This is the structural layer under the upper skin of a drone's left wing, outboard of the boom. Taking its inner end as datum, it runs 1,332 mm outward to the wing tip, and the chord falls from 361 to 218 mm. It is bonded to the inside of a 0.3 mm plastic skin and laps the next ply by 25 mm at the datum, where the program draws the two butted.

An aileron recess 1,075 mm long begins 230 mm out. Its front edge lies 51.5 mm ahead of the trailing edge, and the skin turns down there in walls with 3 degrees of draft. A separate tube takes bending. This layer, with its partner below, takes twist: 19 N on the aileron, 166 mm behind the tube, or about 3 N m. Carbon tape inside the leading edge and a spruce web just ahead of the recess join the two into a closed section, and 1.5 mm of foam bonded inside each ply keeps it from buckling. The section encloses about 6,000 mm² at mid-aileron. Forty are needed each year.

Twist puts the skin in shear, so I use carbon cloth with its weave at 45 degrees, which lays the fibres along the shear's tension and compression. One ply 0.3 mm thick is enough: 3,200 N mm / (2 x 6,000 x 0.3) is 0.9 MPa. Strength hardly matters here; the ply is there for stiffness.

The recess decides the process. A flat-cut piece would stop at its rim and leave the edge to the plastic alone. I drape the wet cloth over a form instead, so that it follows the skin down the recess walls, and trim it when cured. The walls keep the skin's 3 degree draft, and the rim is rounded because cloth will not follow a sharp edge.

The outer face lies 0.32 mm under the wing's surface: the skin's 0.3 mm and 0.02 mm for the epoxy film.

The lap at the datum is not drawn. The next ply must be cut 25 mm longer than drawn to give it, because a hatch opens in the skin just inboard of this one.

The part in CadQuery (millimetres):

```python
"""Upper outer ply left.

x (u) runs outward from the wing root, y (v) aft, and z up from the chord plane. The brief's datum, the ply's inner end, is at x = 435.5.
"""

import math
import cadquery as cq

WING_ROWS = [(0, -251, 211), (448, -139, 219), (1768, 193, 411)]  # u, leading edge, trailing edge
SKIN, RIM = 0.5, 0.09  # how far the outside lies beyond a section's table, and half the glue line between two shells
FACE = 0.3
CLOTH = 0.3
RESIN = 0.02
PLY_DEPTHS = (FACE + RESIN, FACE + RESIN + CLOTH)  # under the outside
WING_UPPER = ((0, 0), (1.2, 2.2), (4, 4.1), (10, 6.5), (20, 8.7), (30, 9.6), (40, 9.7), (50, 9.2), (62, 7.9), (74, 5.72))
AILERON_FROM = 668
AILERON_SPAN = 1070
SURFACE_CHORD = 50
HINGE_GAP = 1.5
END_GAP = 2.5
WALL_DRAFT = 3
NOTCH_R, TRAIL_BEVEL = 2.2, 1.6  # at the wing's surface: radius of the recess's rim, as cloth takes no sharp edge, and length of the bevel at the trailing edge, which is 0.16 on this ply
HATCH_AT = (399, 34)
HATCH_SIZE = (72, 146)


def steps(a, b, n):
    return [a + (b - a) * k / n for k in range(n + 1)]


def between(rows, at):
    """A row of a table, straight between the given ones."""
    k = max(i for i in range(len(rows) - 1) if i == 0 or rows[i][0] <= at)
    f = (at - rows[k][0]) / (rows[k + 1][0] - rows[k][0])
    return [a + (b - a) * f for a, b in zip(rows[k][1:], rows[k + 1][1:])]


def unit_foil(table, count=16):
    """Points and outward normals along the curved part of the upper face of a section of chord 1."""
    s, h = table[-1]
    roots = [math.sqrt(a / 100) for a, _ in table]
    ways = [cq.Vector(0.01, table[1][1] / 100 / roots[1], 0), cq.Vector(1, -h / (100 - s), 0) * (2 * roots[-1])]
    line = cq.Edge.makeSpline([cq.Vector(a / 100, b / 100, 0) for a, b in table], tangents=ways, parameters=roots, scale=False)
    foil = []
    for g in steps(0, 1, count):
        f = 0.15 * g + 0.85 * g * g
        way = line.tangentAt(f)
        foil.append((line.positionAt(f), cq.Vector(-way.y, way.x, 0)))
    return foil


UPPER_FOIL = unit_foil(WING_UPPER)
UPPER_SLOPE = WING_UPPER[-1][1] / (100 - WING_UPPER[-1][0])


def foil_face(u, lead, trail, grow):
    """The upper face of a section, from the nose aft, this far outside the table, as the start of an outline."""
    chord = trail - lead
    points = [(lead + p.x * chord + n.x * grow, RIM + (p.y * chord + n.y * grow if k else 0)) for k, (p, n) in enumerate(UPPER_FOIL)]
    y, z = points[-1]
    return (
        cq.Workplane("YZ", origin=(u, 0, 0))
        .spline(points, parameters=list(range(len(points))))
        .lineTo(trail, z - UPPER_SLOPE * (trail - y))
    )


SWEEP = math.degrees(math.atan2(WING_ROWS[2][2] - WING_ROWS[1][2], WING_ROWS[2][0] - WING_ROWS[1][0]))
WING_SLOPE = UPPER_SLOPE / math.cos(math.radians(SWEEP))
EDGE = RIM + SKIN  # half the thickness of a trailing edge
HINGE_Y = -SURFACE_CHORD - HINGE_GAP
AILERON = cq.Location((AILERON_FROM, between(WING_ROWS, AILERON_FROM)[1], 0), (0, 0, 1), SWEEP) * cq.Location((AILERON_SPAN / 2, 0, 0))


def aileron_notch(grow, depth=30):
    """The aileron's room, whose drafted and rounded walls are formed with the skin and close it."""
    lean, r = math.tan(math.radians(WALL_DRAFT)), NOTCH_R - grow
    rim = [(r * math.sin(a) - NOTCH_R, NOTCH_R - r * math.cos(a)) for a in steps(0, math.pi / 3, 2)]
    wires = []
    for rise, out in [(-depth - 15, grow - lean * (depth + 15 - NOTCH_R)), *rim, (FACE - grow, NOTCH_R + 3)]:
        x, y, corner = AILERON_SPAN / 2 + END_GAP + out, HINGE_Y - out, END_GAP + 0.3 * grow
        half = [(x - corner, y), (x, y + corner), (x, 45)]
        outline = half + [(-u, v) for u, v in half[::-1]]
        wires.append(cq.Wire.makePolygon([cq.Vector(u, v, EDGE - WING_SLOPE * v + rise) for u, v in outline], close=True))
    return cq.Solid.makeLoft(wires, True).moved(AILERON)


def skin_room(rows, inset, depth):
    """What a face or ply is formed over: its inside, a bevel behind it, and a plinth of that depth under the chord plane."""
    run = 2 * TRAIL_BEVEL
    wires = [
        foil_face(u, lead, trail, SKIN - inset)
        .lineTo(trail + run, -run * 0.6)
        .lineTo(trail + run, -depth)
        .lineTo(lead, -depth)
        .close()
        .val()
        for u, lead, trail in rows
    ]
    return cq.Solid.makeLoft(wires, True)


def wing_rows(u0, u1):
    return [(u, *between(WING_ROWS, u)) for u in (u0, WING_ROWS[1][0], u1)]


def wing_skin(depths, start):
    span, (outer, inner) = WING_ROWS[-1][0], depths
    wires = [
        foil_face(u, lead, trail, SKIN - outer)
        .lineTo(trail + TRAIL_BEVEL - 4.5 * outer, RIM)
        .close()
        .val()
        for u, lead, trail in wing_rows(start, span)
    ]
    room = skin_room(wing_rows(start - 2, span + 2), inner, 3).cut(aileron_notch(inner))
    return cq.Workplane(obj=cq.Solid.makeLoft(wires, True)).cut(aileron_notch(outer)).cut(cq.Workplane(obj=room))


PLY_JOINT = HATCH_AT[0] + HATCH_SIZE[0] / 2 + 0.5  # the datum, where this ply meets the next, 0.5 outboard of a hatch in the skin

result = wing_skin(PLY_DEPTHS, PLY_JOINT)
```
